We need the members that tie the front and back legs of a welded machine bench together, one low and one high on each side. The legs are 50 mm square and their facing sides stand 610 mm apart.

Measured from the front leg's face, 50 mm square cross rails butt against the inner side of the low member, centred at 25 mm, and of the high one at 77 and 489 mm. Their tops are flush with yours. On the right, 50 mm posts join the two members at 302 and 489 mm; on the left, one hangs below the high member at 489 mm. The worktop lies on the high member.

Worst case is a person sitting on the bench edge: 1,000 N in the middle of the span. The bench stands in a dry hall. Quantity: 200 a year.

The rail is a beam between two legs with cross rails welded to its flank, so a closed square section suits it: it has a flat face on every side and resists twist.

I take the legs' own size, 50 × 50 mm, so that all faces come flush. With a 3 mm wall the section modulus is about 7,900 mm³. 1,000 N at mid-span gives 1,000 × 610 / 4 / 7,900 = 19 MPa, even with the ends taken as hinged. That is far below what S235 bears, and 3 mm is easy to weld.

The length is 610 mm, sawn square at both ends to butt on the legs. There are no holes. Saw edges stay as cut, since the welds cover them, and the whole frame is powder coated.

CAD program (CadQuery, mm):

```python
"""Side rail."""

import cadquery as cq

TUBE = 50
TUBE_WALL = 3
TUBE_CORNER = 5
LEG_Y = (33, 693)

SIDE_RAIL_LEN = LEG_Y[1] - LEG_Y[0] - TUBE
length = SIDE_RAIL_LEN
width = TUBE

# The outside and the bore.
outside = cq.Workplane("XY").rect(width, TUBE).extrude(length).edges("|Z").fillet(TUBE_CORNER)
bore = (
    cq.Workplane("XY")
    .rect(width - 2 * TUBE_WALL, TUBE - 2 * TUBE_WALL)
    .extrude(length)
    .edges("|Z")
    .fillet(TUBE_CORNER - TUBE_WALL)
)

result = outside.cut(bore)
```
